- Passes a wheel motor's torque from a gear outside the drive unit to a chain sprocket inside it. Four a year.
- Datum: the unit's middle plane; distances run along the shaft, positive toward the gear.
- Two flanged ball bearings, 10 mm bore, have their inner rings from 34 to 39 mm on each side. They are held against moving outward and must also hold the shaft endways.
- Sprocket: 12 mm bore with 0.4 mm chamfers at its ends, from 23 to 32.5 mm, with a 3 mm cross hole at 29.
- Gear: 10 mm bore, from 39 to 58 mm, with a 3 mm cross hole at 54.
- An encoder disc with a 6.38 mm bore sits from −41 to −49 mm.
- With the motor stalled the shaft carries 9.1 N m, and the chain pulls 743 N at 24.4 mm. It reverses often.

Five parts sit on this shaft, so it is a row of turned steps, 107 mm long overall. From the encoder's end they are 6.35, 10, 12.5, 12, 10 and 10 mm.

The 12.5 mm middle gives the sprocket only a rough stop at 23 mm: the step is 0.27 mm high, and the chamfer in the sprocket's bore slips 0.15 mm over it. The pin sets the sprocket's place. Shoulders at −33.8 and 34 mm trap the shaft between the bearings' inner rings, so no clips are needed. The rings are pressed on and turn with the shaft; the 0.2 mm gap at the −33.8 mm shoulder keeps the bearings from being squeezed endways. The bearing seats are 0.01 mm over size for a press fit; sprocket and gear seats are 0.03 mm under, to slide on.

Cross holes of 3 mm at 29 and 54 mm take pins. At the gear, 9.1 N m puts 912 N on each side of the pin. Torsion in the plain 10 mm section is 16 × 9,120 / (π × 10³) = 46 MPa, and the cross hole raises that two or three times, reversing. That calls for 42CrMo4 and not aluminium. The shaft is blackened against rust.

The part in CadQuery (millimetres):

```python
"""Countershaft."""

import cadquery as cq

BREAK = 0.4  # lead-in chamfer on turned edges
PRESS = 0.01
SLIP = 0.03
SHAFT_BEARING = (10, 19, 5)
POD_IN = 35
POD_CHEEK_T = 5
POD_OUT = POD_IN + POD_CHEEK_T
BEARING_FLANGE, END_FLOAT = 1, 0.2  # F6800: the flanges lie inside the cheeks and so trap the countershaft
RACE_IN, RACE_OUT = POD_IN - BEARING_FLANGE, POD_OUT - BEARING_FLANGE
CHAIN_Y = 23  # inner face of the wheel's sprockets
DRIVE_PIN_Y, GEAR_PIN_Y, SMALL_PIN = 29, 54, 3
COUNTERSHAFT = [(6.35, -49, -RACE_OUT), (SHAFT_BEARING[0] + PRESS, -RACE_OUT, END_FLOAT - RACE_IN), (12.5, END_FLOAT - RACE_IN, CHAIN_Y), (12 - SLIP, CHAIN_Y, RACE_IN),
                (SHAFT_BEARING[0] + PRESS, RACE_IN, RACE_OUT), (10 - SLIP, RACE_OUT, 58)]


def contour(steps):
    """Points (r, z) along turned steps, with a chamfer on each edge that stands out."""
    points = []
    for k, (d, z0, z1) in enumerate(steps):
        for z, way, other in ((z0, 1, k - 1), (z1, -1, k + 1)):
            rise = (d - steps[other][0]) / 2 if 0 <= other < len(steps) else BREAK
            edge = [(d / 2 - BREAK, z), (d / 2, z + way * BREAK)][::way] if rise >= BREAK else [(d / 2, z)]
            points += edge
    return points


shaft = (
    cq.Workplane("XZ")
    .polyline([(0, COUNTERSHAFT[0][1])] + contour(COUNTERSHAFT) + [(0, COUNTERSHAFT[-1][2])])
    .close()
    .revolve(360, (0, 0, 0), (0, 1, 0))
)

pins = (
    cq.Workplane("YZ")
    .pushPoints([(0, DRIVE_PIN_Y), (0, GEAR_PIN_Y)])
    .circle(SMALL_PIN / 2)
    .extrude(SHAFT_BEARING[0], both=True)
)

result = shaft.cut(pins)
```
